Small brushed motors drive the rotors of a quadcopter through one gear stage each. Please design the gear on the motor.

Datum: motor axis and the motor's front face, shaft pointing down. The shaft is 1.0 mm in diameter and 4.4 mm long, with a knurl of 1.06 mm from 1.8 to 3.8 mm below the face. The mating wheel is acetal: 56 teeth, module 0.3, 20°, profile shift -0.4. Its axis is 9.75 mm away and its teeth lie 1.6 to 3.4 mm below the face. The wheel's root radius is 7.9 mm. To leave the housing with its motor, your gear must pass a 4.6 mm hole.

The motor gives up to 1.7 mN m and turns at up to 41,700 rpm. The gear runs dry, near people, in dust and grass. Four per craft make 120,000 a year.

A centre distance of 9.75 mm at module 0.3 leaves nine teeth for this gear. The tooth force is small: 1.7 mN m / 1.35 mm = 1.3 N. Moulded nylon carries that, runs quietly and dry against acetal, and at 120,000 a year costs less than a cut brass gear.

Nine standard teeth would be undercut and thin at the foot. A profile shift of +0.4 thickens them and leaves 0.6 mm of material between the tooth roots and the 1 mm bore. The tips are shortened to 0.85 of a module, so they clear the wheel's root by 0.12 mm. The outside diameter is 3.45 mm, which passes the 4.6 mm hole.

The gear is 3 mm long. It covers the wheel's teeth with some to spare at both ends, and it covers the whole knurl. A small chamfer at the bore's mouth starts it straight on the shaft.

The part in CadQuery (millimetres):

```python
"""Pinion. Origin on the motor's axis at the gear's upper end, which sits 1.2 mm below the motor's front face; the shaft points to -z."""

import math
import cadquery as cq

MODULE = 0.3
PINION_TEETH = 9
SHIFT = 0.4
BACKLASH = 0.08
MOTOR_SHAFT = 1
PINION_FACE = 3


def polar(radius, angle):
    return radius * math.cos(math.radians(angle)), radius * math.sin(math.radians(angle))


def gear_face(module, teeth, shift, backlash, addendum=1):
    """Involute teeth of 20 degrees, one of them on +x; backlash is this wheel's share."""
    pressure, pitch = math.radians(20), module * teeth / 2
    base, tip, root = pitch * math.cos(pressure), pitch + module * (addendum + shift), pitch - module * (1.25 - shift)
    involute = lambda a: math.tan(a) - a
    thick = module * (math.pi / 2 + 2 * shift * math.tan(pressure)) - backlash
    half = lambda r: math.degrees(thick / (2 * pitch) + involute(pressure) - involute(math.acos(min(1, base / r))))
    start, step = max(base, root), 360 / teeth
    middle = (start + tip) / 2
    profile = cq.Workplane("XY").moveTo(*polar(start, -half(start)))
    for k in range(teeth):
        at = k * step
        profile = (
            profile
            .threePointArc(polar(middle, at - half(middle)), polar(tip, at - half(tip)))
            .lineTo(*polar(tip, at + half(tip)))
            .threePointArc(polar(middle, at + half(middle)), polar(start, at + half(start)))
        )
        if root < base:
            profile = profile.lineTo(*polar(root, at + half(root))).lineTo(*polar(root, at + step - half(root)))
        if k < teeth - 1:
            profile = profile.lineTo(*polar(start, at + step - half(start)))
    return profile.close()


def make_pinion():
    return (
        gear_face(MODULE, PINION_TEETH, SHIFT, BACKLASH / 4, 0.85)
        .extrude(-PINION_FACE)
        .faces(">Z")
        .workplane(origin=(0, 0, 0))
        .cskHole(MOTOR_SHAFT, MOTOR_SHAFT + 2 * 0.15, 90)
    )


result = make_pinion()
```
